- Closes the front of a 45 mm wide contactor, shows whether it is on, and comes off so that an add-on block can take its place.
- Datum: middle of the mounting face, y up, z outward. The tier below ends at z 77.
- Four tenons on that tier, y ±7 to 12: stems at x ±9.6 to 10.9, heads out to x ±12.1, z 78.4 to 79.6. The cover goes on from above, along y.
- Two spring tongues with beads 0.4 high and 1.8 wide, at x ±18.6 to 19.6, y 0, must hold it.
- Position flag: blue, x ±2.4 to 5.9, y ±2.7, top at z 82.6 when off, 5 lower when on.
- Clear shield, 45 wide, y -13.2 to 2.6: its side arms are 1.2 thick, start at z 80 and have inward beads 0.4 deep at z 81, y -12.5 to -9 and -1.6 to 1.9.
- A name and a label go on the front.

The cover has to slide on and click, so it needs a channel that is open at one end. A mould slide from below forms it. The channel is closed at the upper end, and this wall meets the tenons and stops the cover.

Two lips reach 1.1 mm under the tenon heads. Inside, two ribs 1 mm wide pass over the beads and rest behind them. A slot in the lower end gives a screwdriver a grip for removal.

PA6 V0 without glass is enough for these light loads. The body is 43.7 x 29 mm and 7.5 mm high.

The 18 x 5.4 mm window lies over the flag, whose top stays below the skin. Above it is a name field 0.2 mm deep, and below it a label field 0.5 mm deep. The flanks are set in for the shield's arms, with grooves 0.5 mm deep for its beads and notches for prising it off.

These notches lie between the beads, at y -7 to -4, and run back to z 78, 2 mm past the arms' edge. A 0.4 x 2.5 mm blade, held aslant, gets behind the arm there and bends it outward. Notches that started at z 80 would lie wholly behind the arms and let no blade in, and at y -12 to -9 they would leave each lower bead only 0.5 mm of its 3.5 mm catch. The cover has no seal hole beside the label: the shield would cover it and has no hole to match.

CAD program (build123d, mm):

```python
"""Front cover."""

from build123d import *

WALL = 1.5
SKIN = 1.3
DRAFT = 0.5
FIT = 0.1
BARB = 0.5
SLACK = 0.2  # under a catch, so that it closes within the tolerances
WIDTH = 45
OVER_EARS = 77
SIDE = WIDTH / 2
TIER_Z = 77
COVER_Z = 84.5
CROWN_R = 170
TIER_Y = 13
COVER_X, COVER_Y, WINDOW = 21.85, 14.5, (18, 5.4)
TENON_X, TENON_Y, TENON_Z = (9.6, 10.9, 12.1), (7, 12), 78.4
CHANNEL_W = 2 * TENON_X[2] + 0.7
NAME_X, NAME_Y, LABEL_Y = (-18, 20.5), 10.2, -5.8
BEAD_W = 1.8
RELEASE_X, RELEASE_Z = (-18.5, -15), (78.2, 80.4)
SHIELD_Y, SHIELD_Z, SHIELD_T = (-13.2, 2.6), 80, 1.2
SHIELD_X = SIDE - SHIELD_T
PRISE_Y = (-7, -4)  # between the shield's beads
FRONT = (0, 0, 1)
BACK = (0, 0, -1)
UP = (0, 1, 0)
DOWN = (0, -1, 0)
SIDES = [Plane.YZ]
CUT = Mode.SUBTRACT


def span(size, middle=0):
    return size if isinstance(size, tuple) else (middle - size / 2, middle + size / 2)


def feature(sketch, plane, depth, draft=0, mirrors=(), mode=Mode.ADD):
    """Extrudes a sketch from a plane, drafts its walls, and mirrors it."""
    solids = extrude(sketch, depth, dir=FRONT, mode=Mode.PRIVATE).solids()
    if draft:
        solids = [solid.draft(solid.faces().sort_by(Axis.Z)[1:-1], Plane.XY, draft) for solid in solids]
    solids = [plane * solid for solid in solids]
    for about in mirrors:
        solids += [solid.mirror(about) for solid in solids]
    add(solids, mode=mode)


def pad(x, y, z, way=None, mirrors=(), r=0, draft=DRAFT, mode=Mode.ADD):
    """A rectangular boss that narrows along `way`, or has no draft without one."""
    low, high = (Vector(corner) for corner in zip(span(x), span(y), span(z)))
    size, along = high - low, Vector(way or FRONT)
    depth = abs(size.dot(along))
    plane = Plane((low + high - along * depth) / 2, z_dir=along)
    with BuildSketch(mode=Mode.PRIVATE) as outline:
        Rectangle(abs(size.dot(plane.x_dir)), abs(size.dot(plane.y_dir)))
        if r:
            fillet(outline.vertices(), r)
    feature(outline.sketch, plane, depth, draft if way else 0, mirrors, mode)


def pocket(*sizes, **words):
    pad(*sizes, **words, mode=CUT)


def bow(z, mode=Mode.INTERSECT):
    """Trims to the bowed front whose crest is at z."""
    with Locations((0, 0, z - CROWN_R)):
        Cylinder(CROWN_R, OVER_EARS, rotation=(90, 0, 0), mode=mode)


_, groove, lip = TENON_X
with BuildPart(mode=Mode.PRIVATE) as room:
    pad((lip + WALL, COVER_X - 2.1), 2 * (TIER_Y + FIT), (TIER_Z, COVER_Z), FRONT, SIDES)
    bow(COVER_Z - SKIN)
    pocket(WIDTH, (-BEAD_W / 2 - 1, -BEAD_W / 2), (TIER_Z, COVER_Z), BACK)  # leaves two ribs for the detent
    pad(CHANNEL_W, (-COVER_Y, TENON_Y[1]), (TIER_Z - 1, COVER_Z - WALL), UP)
with BuildPart() as cover:
    pad(2 * COVER_X, 2 * COVER_Y, (TIER_Z, COVER_Z + 1), FRONT, r=0.8)
    bow(COVER_Z)
    fillet(cover.faces().sort_by(Axis.Z)[-1].edges(), 0.6)
    add(room.part, mode=CUT)
    # lips that slide under the tenons
    pad((groove + FIT, lip + 1), (-TENON_Y[1], TENON_Y[1] + 1), (TIER_Z - 1, TENON_Z - FIT), DOWN, SIDES)
    split(bisect_by=Plane.XY.offset(TIER_Z))
    # window, name field, label field and a grip for a screwdriver in the lower end
    pocket(RELEASE_X, (-COVER_Y, 1 - TIER_Y), RELEASE_Z)
    pocket(*WINDOW, (COVER_Z - 2, COVER_Z))
    with BuildPart(mode=CUT):
        pad(NAME_X, (WINDOW[1] / 2, NAME_Y), (TIER_Z, COVER_Z))
        bow(COVER_Z - 0.2, CUT)
    with BuildPart(mode=CUT):
        pad(WINDOW[0], (-COVER_Y, LABEL_Y), (TIER_Z, COVER_Z))
        bow(COVER_Z - 0.5, CUT)
    # seats, grooves and prising notches for the shield; the notches run back past its arms to let a blade in
    reach = (SHIELD_Y[0] - FIT, SHIELD_Y[1] + FIT)
    pocket((SHIELD_X, SIDE), reach, (SHIELD_Z - FIT, COVER_Z), None, SIDES)
    pocket((SHIELD_X - BARB, SIDE), reach, (SHIELD_Z - FIT, SHIELD_Z + SHIELD_T + SLACK), None, SIDES)
    pocket((SHIELD_X - BARB, SIDE), PRISE_Y, (SHIELD_Z - 2, COVER_Z), None, SIDES)

result = cover.part
```
